The brush housing of a robot vacuum hangs on two arms and floats with the floor. Each arm ends in a 5 mm trunnion that lies in an open-topped fork. This part closes one fork and limits how far the arm rises.

Datum: the trunnion's axis, with y toward the brush and z up.
- The fork's top is flat at z 2.7, from y -5.5 to 5.5 and 9 mm wide; the trunnion's top is at 2.5.
- A boss 6.6 mm across stands at y -7.5, level with the fork, with a hole for a 3 mm screw.
- The arm is 4.5 mm wide, its upper face 2.1 above the axis. It must stop after rising 3.3°.
- A rug pushes each arm against the stop with 5 N.
- Needed: 100,000 a year.

One flat plate can do both jobs, so I stamp it from mild steel and have it zinc-plated, 10 mm wide and 2 mm thick, with nothing on it but a 3.4 mm screw hole. The blanks are tumbled before plating, so that no burr cuts into the arm.

Its length sets the stop. When the arm has risen 3.3°, its upper face reaches the plate's underside at (2.7 - 2.1/cos 3.3°)/tan 3.3° = 10.3 mm from the axis, so the plate ends there. A shorter plate would let the arm rise further. At the other end it runs to -11.5, past the boss, to give the screw something to clamp against. The trunnion keeps 0.2 mm of air below the plate and turns freely.

The 5 N acts 17.8 mm from the screw. Beside the hole the section is 6.6 x 2²/6 = 4.4 mm³, so the stress is about 20 MPa. Mild steel yields near 200 MPa, so that strength suits a rug. It isn't enough if a door sill ever carries the robot through the housing: the robot's 35 N, 60 mm from the axis, would press each arm against its stop with 35 x 60/(2 x 10.3) = 102 N, and at about 410 MPa the plate would stay bent.

It is the stop that calls for steel. The plate reaches 15 mm beyond the edge of the screw's 5.7 mm head, and in ABS, at 2300 MPa, the 5 N would bend its end up by 5 x 15³/(3 x 2300 x 6.7) = 0.37 mm. The arm would then rise to about 5.3°, 2° too far. In steel, at 210,000 MPa, the end gives less than 0.01 mm.

The part in CadQuery (millimetres):

```python
"""Hanger cap, stamped from 2 mm mild steel and zinc-plated. x and y are as in the brief; z 0 is the plate's underside, 2.7 above the trunnion's axis."""

import math
import cadquery as cq

SIDES = (-1, 1)
WALL = 2
SCREW = 3
CLEAR = SCREW + 0.4
HANGER = (-8, 28.5)
HANGER_X = 66.5
HANGER_CAP = 31.2
FLOAT = 3.3


def tan(degrees):
    return math.tan(math.radians(degrees))


HANGER_SCREWS = [(side * HANGER_X, HANGER[0] - 7.5) for side in SIDES]

end = (HANGER_CAP - HANGER[1] - 2.1 / math.cos(math.radians(FLOAT))) / tan(FLOAT)
cap = (
    cq.Workplane("XY")
    .center(0, (end - 11.5) / 2)
    .rect(10, end + 11.5)
    .extrude(WALL)
    .edges("|Z")
    .fillet(1.5)
    .faces(">Z")
    .workplane(origin=(0, HANGER_SCREWS[0][1] - HANGER[0], WALL))
    .hole(CLEAR)
)

result = cap
```
